This is the body of a small IP65 servo motor, 58 mm long between two 40 mm square end shields, and 50,000 are needed a year. Measured from its front end and axis, it takes shield spigots 3 mm long, 35.57 mm across in front and 36.07 mm behind, and holds a steel stator pack, 36.02 mm across, from 10 to 45 mm against 0.96 N m while carrying off about 32 W; two M2.5 screws run through at (-16, 16) and (16, -16), and M4 screw heads 7 mm across pass along the other corners at (16.3, 16.3) and (-16.3, -16.3). Through the top go a 9.2 x 2.9 mm plug at 52.15 mm, a 1.5 mm pin that clocks the pack at x 4.7, 39 mm, and an M2.5 earth screw at x -8.4, 34.8 mm, all under a sealed box whose two M2 screws, at x ±10.2, 45 mm, lie outside its seal.

Outline, corner reliefs and both 3 mm screw passages run the full length, so one extrusion in 6063-T6 gives them, and aluminium carries the heat. The piece is sawn, bored and painted. The bore and the spot under the 5 mm earth lug are kept free of paint, since the lug must bear on bare metal to earth the body.

The seat is bored to 36.00 mm, 0.02 under the pack. Even if the wall took all of that, its mean hoop stress would be 0.02 / 36 × 69,000 = 38 MPa, well below yield. The fit alone doesn't hold the pack when hot: aluminium outgrows steel by 36 × 0.000011 × 50 = 0.02 mm once both are 50 K warmer. So the pack goes in with retaining compound, and the pin backs it up; if the pin took all of the torque, it would bear 0.96 / 0.018 = 53 N, which is little for 1.5 mm of steel. Round the seat the wall is 2 mm at the flats and 1.35 mm behind the reliefs. A shoulder 0.2 mm high at 10 mm stops the pack. Behind the seat the bore opens to 36.1 mm, so the pack slides freely until it reaches its seat.

The plug's window is 10.2 x 3.7 mm and guides the plug in. The box's screw holes stop 3.5 mm deep, short of the bore, because water can reach them. Pin and earth holes go through, as they lie inside the seal.

The model, in CadQuery:

```python
"""Housing, drawn along z from its front end, with y up.

A size that ends in _AT is measured from the motor's mounting face, FLANGE_T in front of that end.
"""

import math
import cadquery as cq

FRAME = 40
CORNER_R = 4
NOTCH, NOTCH_R = 7.4, 3.7  # room for the head of an M4 cap screw
EDGE_R = 0.6
LEAD_IN = 0.3
TIE_OFFSET = FRAME / 2 - CORNER_R
TIE_CORNERS = [(-1, 1), (1, -1)]
MOUNT_CORNERS = [(1, 1), (-1, -1)]
TIE_HOLES = [(u * TIE_OFFSET, v * TIE_OFFSET) for u, v in TIE_CORNERS]
TIE_D, TIE_CLEAR = 2.5, 3
SMALL_D = 2
FLANGE_T = 5
REAR_SHIELD_AT = 63
HOUSING_L = REAR_SHIELD_AT - FLANGE_T
FRONT_BORE, STATOR_SEAT, REAR_BORE = 35.6, 36, 36.1
WINDOW_W, WINDOW_L, WINDOW_R = 3.7, 10.2, 1.25  # guides the phase plug into its socket
SPRING_PIN_D = 1.5
SPRING_PIN_AT = 44
EARTH_X = -8.4
EARTH_AT = 39.8
BOX_THREAD = 3.5
SHEET_T, SHEETS = 0.35, 100
STACK_AT, STACK_L = 15, SHEETS * SHEET_T
KEYED_TOOTH = 75
RIM_H = 4.2
RING_BOARD_T = 1
RING_BOARD_AT = STACK_AT + STACK_L + RIM_H
PHASE_SOCKET_H = 3.9
WINDOW_AT = RING_BOARD_AT + RING_BOARD_T + PHASE_SOCKET_H / 2
POWER_SCREW_AT = 50
POWER_SCREW_Y = 10.2


def polar(radius, angle):
    return radius * math.cos(math.radians(angle)), radius * math.sin(math.radians(angle))


def corner_notches(length):
    return (
        cq.Workplane("XY")
        .pushPoints([(u * FRAME / 2, v * FRAME / 2) for u, v in MOUNT_CORNERS])
        .rect(2 * NOTCH, 2 * NOTCH)
        .extrude(length)
        .edges("|Z")
        .fillet(NOTCH_R)
    )


def is_ear(edge):
    c = edge.Center()
    return c.x * c.y > 0 and math.isclose(abs(c.x) + abs(c.y), FRAME - NOTCH, abs_tol=0.01)


def frame(length):
    """The body's section: round at the tie screws, relieved behind the mounting holes."""
    return (
        cq.Workplane("XY")
        .rect(FRAME, FRAME)
        .extrude(length)
        .edges("|Z")
        .fillet(CORNER_R)
        .cut(corner_notches(length))
        .edges("|Z")
        .filter(is_ear)
        .fillet(EDGE_R)
    )


def housing_bore():
    """(radius, z) from the rear end: register, stator seat, shoulder, front register."""
    shoulder, seat_end = STACK_AT - FLANGE_T, STACK_AT + STACK_L + 1 - FLANGE_T
    rear, seat, front = REAR_BORE / 2, STATOR_SEAT / 2, FRONT_BORE / 2
    return [(rear + LEAD_IN, HOUSING_L), (rear, HOUSING_L - 2 * LEAD_IN), (rear, seat_end + 1), (seat, seat_end), (seat, shoulder),
            (front, shoulder), (front, 2 * LEAD_IN), (front + LEAD_IN, 0)]


SPRING_PIN_X = polar(STATOR_SEAT / 2, KEYED_TOOTH)[0]

bore = (
    cq.Workplane("XZ")
    .polyline([(0, 0), (0, HOUSING_L), *housing_bore()])
    .close()
    .revolve(360, (0, 0, 0), (0, 1, 0))
)
tie_holes = cq.Workplane("XY").pushPoints(TIE_HOLES).circle(TIE_CLEAR / 2).extrude(HOUSING_L)

top = cq.Workplane("XZ", origin=(0, FRAME / 2, -FLANGE_T))
window = (
    top.moveTo(0, WINDOW_AT)
    .rect(WINDOW_L, WINDOW_W)
    .extrude(FRAME / 4)
    .edges("|Y")
    .fillet(WINDOW_R)
)
spring_pin = top.moveTo(SPRING_PIN_X, SPRING_PIN_AT).circle(SPRING_PIN_D / 2).extrude(FRAME / 4)
earth = top.moveTo(EARTH_X, EARTH_AT).circle(TIE_D / 2).extrude(FRAME / 4)
power_screws = (
    top.pushPoints([(POWER_SCREW_Y, POWER_SCREW_AT), (-POWER_SCREW_Y, POWER_SCREW_AT)])
    .circle(SMALL_D / 2)
    .extrude(BOX_THREAD)
)

housing = (
    frame(HOUSING_L)
    .cut(bore)
    .cut(tie_holes)
    .cut(window)
    .cut(spring_pin)
    .cut(earth)
    .cut(power_screws)
)

result = housing
```
